Each arm of a toy robot turns on a shaft laid into the front half of the torso. This piece closes the shaft's inner bearing from behind, before the torso's back is on. The datum is where the shaft's axis crosses the middle of the bearing rib.

- Rib: 1.6 mm thick, with a half bore of 13.4 mm, open to the rear.
- Posts 12 mm above and below the axis end level with it. Each has a spigot 4.6 mm across and 1.4 long, with a 2.05 mm pilot hole.
- Shaft: 13 mm across from 2.55 mm inboard to 1.05 mm outboard, where a 16.5 mm collar begins. Up to 0.15 mm inboard it has a 5.4 mm groove along two opposite sides, which face up and down when the arm is forward. It turns through 210° or more.
- The outer bearing lies 18.7 mm outboard.
- Load: 70 N at the palm. With the arm forward, the palm is 140 mm from the outer bearing, and the load levers the shaft straight back.
- The same piece should serve both arms: 200,000 a year.

Acetal slides well on the shaft with a little grease, and moulding forms the half bore and both screw seats at once. The cap is alike above and below, so turning it over makes the other side's.

It is 3 mm wide, from the rib's outer face to 2.2 mm inboard. That uses most of the shaft's free length beside the collar and stays 0.25 mm off the collar. Sockets of 4.7 mm fit the spigots, so the two half bores line up. The ears are 3.5 mm thick, of which the sockets leave 2 mm under the screw heads.

The arch rises 10 mm, which leaves 3.3 mm over the bore. That isn't enough for the worst pose. The shaft pushes back with 70 × 140 / 19.4 = 505 N. The ears are too slim to fix the arch's ends, so it hangs between screws 24 mm apart, and the crown is bent with 505 × 24 / 4 = 3030 N mm. With the draft it is 2.65 mm wide on average, so this gives about 630 MPa, and acetal bears about 65. As drawn, the cap is good for some 7 N at the palm. Before it is made, the crown must grow to 12 mm, which brings the stress down to about 51 MPa. The ears must grow to 9 mm, past the top of the bore, or the arch's slim feet would bend beside it. This takes screws 16 mm long. The torso has over 20 mm of room behind the axis here, and the cap would then need 18.7.

CAD program (CadQuery, mm):

```python
"""Bearing cap. It holds an arm in the front shell before the back goes on."""

import math
import cadquery as cq

DRAFT = 1.2
PLAY = 0.2
BACK = cq.Vector(0, -1, 0)
CLEAR_D = 2.8
SPIGOT_D = 4.6
SPIGOT_H = 1.5
WELL_D = 5.3
WELL_FLOOR = 3.5
SHOULDER_SHAFT_D = 13
SHOULDER_RIB_T = 1.6
BEARING_SCREW_Z, BEARING_CAP_T, BEARING_CAP_H = 12, 3, 10


def tan(degrees):
    return math.tan(math.radians(degrees))


def block(length, height):
    """A drafted block that narrows towards the back."""
    return (
        cq.Workplane("XZ")
        .center(face - BEARING_CAP_T / 2, 0)
        .rect(BEARING_CAP_T, length)
        .extrude(height, taper=DRAFT)
    )


ends, face = [up * BEARING_SCREW_Z for up in (1, -1)], SHOULDER_RIB_T / 2

cap = block(2 * BEARING_SCREW_Z, WELL_FLOOR).union(
    block(2 * BEARING_SCREW_Z - WELL_D, BEARING_CAP_H)
)

# Screw posts
post_r = (SPIGOT_D + 2.1) / 2
for z in ends:
    cap = cap.union(
        cq.Workplane(
            obj=cq.Solid.makeCone(
                post_r, post_r - WELL_FLOOR * tan(DRAFT), WELL_FLOOR, cq.Vector(0, 0, z), BACK
            )
        )
    )

# A bearing that lies in the seam, half in each shell
cap = cap.cut(
    cq.Workplane("YZ").circle(SHOULDER_SHAFT_D / 2 + PLAY).extrude(5, both=True)
)

# Sockets for the spigots, and clearance holes
result = (
    cap.copyWorkplane(cq.Workplane("ZX"))
    .pushPoints([(z, 0) for z in ends])
    .cboreHole(CLEAR_D, SPIGOT_D + 0.1, SPIGOT_H)
)
```
